The hollow cast base of a floor robot is open underneath, and a loop of cables lies in it. This part closes the opening and carries the loop.

1. Datum: the centre of the opening, which is 319 mm across.
2. Around it is a machined face, 346 mm across and 6 mm above the floor.
3. The face has four M5 threads on a 333 mm circle, at 45° to the base's sides.
4. Nothing, screw heads included, may touch the floor.
5. Load: a 38 mm cable bundle resting on it. The base does not move.
6. Indoors, with dust and oily mist.
7. 400 a year.

Only 6 mm lies between the seat and the floor, so the part has to be flat and thin. I make it a plain disc of 2 mm mild steel, 344 mm across, which leaves 1 mm all round in the machined recess and rests on about 12 mm of iron. Low button heads of 2.75 mm under a 2 mm plate leave 1.25 mm to the floor.

The cables weigh little, so the disc needs no ribs or folds. Laser cutting gives the outline and the four 5.5 mm holes in one step, with no tool to pay for. The holes stand close to the rim, with 2.75 mm of steel outside them, because the threads' circle is fixed. That is enough for screws that only hold a cover up. Powder coating protects it from the mist.

The part in CadQuery (millimetres):

```python
"""Sole plate. z = 0 is the face that lies against the base, on the opening's centre, and +z points down to the floor; only the height in SOLE_TAPS is measured up from the floor."""

import math
import cadquery as cq


def polar(radius, angle):
    return radius * math.cos(math.radians(angle)), radius * math.sin(math.radians(angle))


def ring(circle, count):
    """Spots on a bolt circle, half a step off the upright."""
    return [polar(circle / 2, 90 + 360 * (k + 0.5) / count) for k in range(count)]


CLEAR = {3: 3.4, 4: 4.5, 5: 5.5, 6: 6.6, 8: 9, 10: 11, 12: 13.5}

SOLE_PLATE, SOLE_PLATE_THICK = 344, 2
SOLE_TAPS = ring(333, 4)

thick = SOLE_PLATE_THICK

result = (
    cq.Workplane("XY")
    .circle(SOLE_PLATE / 2)
    .extrude(thick)
    .faces(">Z")
    .workplane(origin=(0, 0, thick))
    .pushPoints(SOLE_TAPS)
    .hole(CLEAR[5])
)
```
